The bridge of a bench machine is open underneath, above the operator's work. Close it as far forward as the carriage in front allows, to keep fingers off the motor and cables inside.

Take x from the bridge's middle, y back from its rail face and z up from its centre line. There is one place to fix to: a flat face at z −57, from y 34 to 44 along the whole length, with M4 threads 8 deep at x ±305 and ±150, y 39. The uprights' inner faces stand at x ±335. Each carries a 5 mm thick cover from y −39 to 51, whose upper edge is at z −59.5. A carriage runs along the front, and its rear face is at y −28. Its guide blocks reach back from there to y −4, and down to z −55. The bridge's rear cover has its outer face at y 107 and its lower edge at z −56.7.

The piece carries only itself and must come off for service with the uprights in place. Indoors; 200 a year.

Nothing loads this cover, so a flat plate is enough. I cut it by laser from 2 mm aluminium 5052-H32 and powder coat it. It needs no folds: it overhangs its fixing face by 60 mm in front and 63 mm behind, and carries nothing there.

It measures 669.4 x 133 mm. That leaves 0.3 mm at each upright, so it slides out to the rear between them, 0.5 mm above their covers. The front edge is at y −26, 2 mm behind the moving carriage, and the guide blocks pass 2 mm above the plate. The rear edge is flush with the outside of the rear cover, whose lower edge ends 0.3 mm above the plate, so the two don't need to fit each other.

Four 4.5 mm holes take M4 screws from below. The corners have a 2 mm radius.

The part in CadQuery (millimetres):

```python
"""Beam floor. x and y are the bridge's; z = 0 is the plate's underside, 59 mm below the bridge's centre line."""

import cadquery as cq

CLEAR = {2.5: 2.9, 3: 3.4, 4: 4.5, 5: 5.5, 6: 6.6, 8: 9}
BASE_HALF = 335
BEAM_REAR = 107
HOOD = 2
RIB_Y = (34, 44)
HOOD_FRONT, HOOD_SCREW_X = -26, (-305, -150, 150, 305)


def hood_screws():
    return [(x, sum(RIB_Y) / 2) for x in HOOD_SCREW_X]


def make_beam_floor():
    return (
        cq.Workplane("XY")
        .center(0, (HOOD_FRONT + BEAM_REAR) / 2)
        .rect(2 * (BASE_HALF - 0.3), BEAM_REAR - HOOD_FRONT)
        .extrude(HOOD)
        .edges("|Z")
        .fillet(2)
        .cut(cq.Workplane("XY").pushPoints(hood_screws()).circle(CLEAR[4] / 2).extrude(HOOD))
    )


result = make_beam_floor()
```
